The upper run of a small crawler's rubber track sags between its sprocket and idler, 1,116 mm apart, and needs something to slide on. Measure from the sprocket axis forward. A flat steel frame plate lies under the run from 160 to 950 mm, and the track's inside face passes 57 mm above it when taut. Two rows of guide lugs hang 21 mm down from the track, with 28 mm clear between the rows. Along the middle of that gap the track's inside has a pocket for a sprocket tooth every 72 mm, 36 mm long and 26 mm wide. The track weighs about 9 kg per metre and moves at up to 0.5 m/s in either direction, through mud and grit. There are two tracks per machine, so 120 a year.

The load is small, about 100 N of rubber, so this is a matter of shape. A plate on edge fits between the lug rows: 12 mm thick, it leaves 8 mm to the lugs on either side. It is laser cut from S355 and welded to the frame, with no moving part to clog.

The top edge stands 56 mm above the frame plate, 1 mm short of the taut track, so the track touches it only when it sags. The skid is about 640 mm long, of which the flat top takes 550 mm, and leaves free spans of roughly 315 mm to the sprocket axis and 250 mm to the idler's. Both ends slope down and meet the top in a 60 mm radius, because the track runs both ways and its inside must not catch on a corner.

It stands on two feet, each 80 mm long. Between them is an opening 380 mm long and 26 mm high, so only the feet need welding.

CAD program (CadQuery, mm):

```python
"""Track skid. Carries the upper run of the track, between its guide lugs.

The sprocket axis is at x = 0 and forward is -x; y is the height above the ground.
"""

import cadquery as cq

AXLE_Z = 170
TRACK_IN_R = 130
FRAME_Z = (72, 243)
PLATE = 12

top = AXLE_Z + TRACK_IN_R - 1
edge = [
    (-860, FRAME_Z[1]), (-780, FRAME_Z[1]), (-780, top - 30), (-400, top - 30), (-400, FRAME_Z[1]), (-320, FRAME_Z[1]),
    (-320, top - 30), (-255, top - 22), (-300, top), (-880, top), (-925, top - 22), (-860, top - 30),
]
plate = (
    cq.Workplane("XY")
    .polyline(edge)
    .close()
    .extrude(PLATE)
    # roots of the feet
    .edges("|Z")
    .edges(cq.selectors.BoxSelector((-861, top - 31, 0), (-319, top - 29, PLATE)))
    .fillet(8)
    # tips
    .edges("|Z")
    .edges("<X or >X")
    .fillet(6)
    # run-on and run-off of the track
    .edges("|Z")
    .edges(">Y")
    .fillet(60)
)

result = plate
```
